We need the glass for the lower right side of a 1:76 model bus, 12,000 a year. Measure y from the nose and z from the table. The painted zinc wall is flat from y = 5, with its outer face 16.75 mm from the centreline. It is 1.5 mm thick at z = 17.5 and 1.8 mm at z = 30.5.

All windows span z = 17.5 to 30.5. They lie at y = 5.5 to 23, 67 to 84.5, and 86.5 to 145; the last is divided by 0.9 mm pillars at y = 96.75, 115.75 and 134.75. Openings widen outward by 2 degrees a side, and their corners are cut 0.3 mm.

The glass must lie within 0.3 mm of the outer surface. Fingers lift the 200 g model here and may press on it. Inside, keep between z = 16.5 and 31.5, and at least 14 mm from the centreline.

A flat sheet behind this wall would sit 1.5 to 1.8 mm deep, so the panes have to rise into the openings. I mould all six on one strip of clear polystyrene, which an assembler places in one go.

The strip is a 0.8 mm flange that follows the inside of the wall from y = 5 to 145.8. It laps the windows by 0.8 mm, but by only 0.5 mm at the front, where the wall begins to curve. Glue on the flange stays out of sight.

Each pane ends level with the outside. It is hollowed from behind to 0.9 mm, with 0.3 mm fillets, so that no thick block sinks or distorts the view. Its edges narrow outward by 2 degrees, which lets it leave the tool and enter the opening from inside. The gap is 0.2 to 0.3 mm a side, enough for paint.

The tool parts along the middle of the flange, and the gate is on the hidden upper edge.

The part in FreeCAD (millimetres):

```python
"""Lower glazing off."""

from math import radians, sqrt, tan

import FreeCAD as App
import Part
from FreeCAD import Vector

HALF = 16.75
A_PILLAR = 4.4
WALL = 1.15
CORE_DRAFT = 1.2
PANE_PLAY = 0.15
PANE = 0.9
PANE_FILLET = 0.3
FLANGE = 0.8
PILLAR = 0.9
OPENING_DRAFT = 2  # openings widen outward, and panes narrow
SILL, HEAD = 17.5, 30.5
DOORS = [14.25, 75.75]
DOOR_W = 17.5
REAR_BAY_Y, REAR_BAY = 115.75, (58.5, [-19, 0, 19])
SIDE = 13  # openings are drawn on this plane
CORNER_CHAMFER = 0.3


def bay(y, width, pillars):
    """The centre and width of each pane in a band of windows."""
    starts = [y - width / 2] + [y + p + PILLAR / 2 for p in pillars]
    ends = [y + p - PILLAR / 2 for p in pillars] + [y + width / 2]
    return [((a + b) / 2, b - a) for a, b in zip(starts, ends)]


def off_windows():
    return [pane for y in DOORS for pane in bay(y, DOOR_W, [])] + bay(REAR_BAY_Y, *REAR_BAY)


def polygon_face(points):
    return Part.Face(Part.makePolygon(points + points[:1]))


def outline(x, y, width, inset):
    """The corners of a pane, shrunk from its opening by the inset, on the plane at x."""
    a = width / 2 - inset
    b = (HEAD - SILL) / 2 - inset
    # the chamfer shortens as the outline shrinks
    c = CORNER_CHAMFER - inset * (2 - sqrt(2))
    corners = [
        (a - c, -b), (a, -b + c),
        (a, b - c), (a - c, b),
        (-a + c, b), (-a, b - c),
        (-a, -b + c), (-a + c, -b),
    ]
    return [Vector(x, y + v, (SILL + HEAD) / 2 + w) for v, w in corners]


def raised_pane(y, width):
    """A pane that fills an opening, flush, and the hollow behind it."""
    draft = tan(radians(OPENING_DRAFT))
    base = outline(SIDE, y, width, PANE_PLAY)
    top = outline(HALF, y, width, PANE_PLAY + (HALF - SIDE) * draft)
    faces = [polygon_face(base[::-1]), polygon_face(top)]
    for i in range(len(base)):
        faces.append(polygon_face([base[i - 1], base[i], top[i], top[i - 1]]))
    pane = Part.Solid(Part.Shell(faces))

    inset = PANE_PLAY + PANE
    a = width / 2 - inset
    b = (HEAD - SILL) / 2 - inset
    narrowing = (HALF - PANE - SIDE) * draft
    a1, b1 = a - narrowing, b - narrowing
    # the wedge narrows along y, so it is turned to narrow along x
    hollow = Part.makeWedge(-a, SIDE, -b, -b1, -a1, a, HALF - PANE, b, b1, a1)
    hollow = hollow.rotated(Vector(0, 0, 0), Vector(0, 0, 1), -90)
    hollow = hollow.translated(Vector(0, y, (SILL + HEAD) / 2))
    return pane, hollow.makeFillet(PANE_FILLET, hollow.Edges)


def wall_x(z):
    """The inside of the drafted wall at a height."""
    return HALF - WALL - (z - 1) * tan(radians(CORE_DRAFT))


def lower_glazing(windows):
    """One strip glazes a whole side: raised panes on a flange inside the wall."""
    y0 = A_PILLAR + 0.6  # short of the nose's corner
    y1 = REAR_BAY_Y + REAR_BAY[0] / 2 + FLANGE
    z0, z1 = SILL - FLANGE, HEAD + FLANGE
    x0, x1 = wall_x(z0), wall_x(z1)
    length = Vector(0, y1 - y0, 0)

    glass = polygon_face([
        Vector(x0 - FLANGE, y0, z0),
        Vector(x0, y0, z0),
        Vector(x1, y0, z1),
        Vector(x1 - FLANGE, y0, z1),
    ]).extrude(length)
    room = polygon_face([
        Vector(10, y0, z0),
        Vector(x0 - FLANGE, y0, z0),
        Vector(x1 - FLANGE, y0, z1),
        Vector(10, y0, z1),
    ]).extrude(length)

    for window in windows:
        pane, hollow = raised_pane(*window)
        glass = glass.fuse(pane)
        room = room.fuse(hollow)
    return glass.cut(room).removeSplitter()


result = lower_glazing(off_windows()).mirror(Vector(0, 0, 0), Vector(1, 0, 0))
Part.show(result)
```
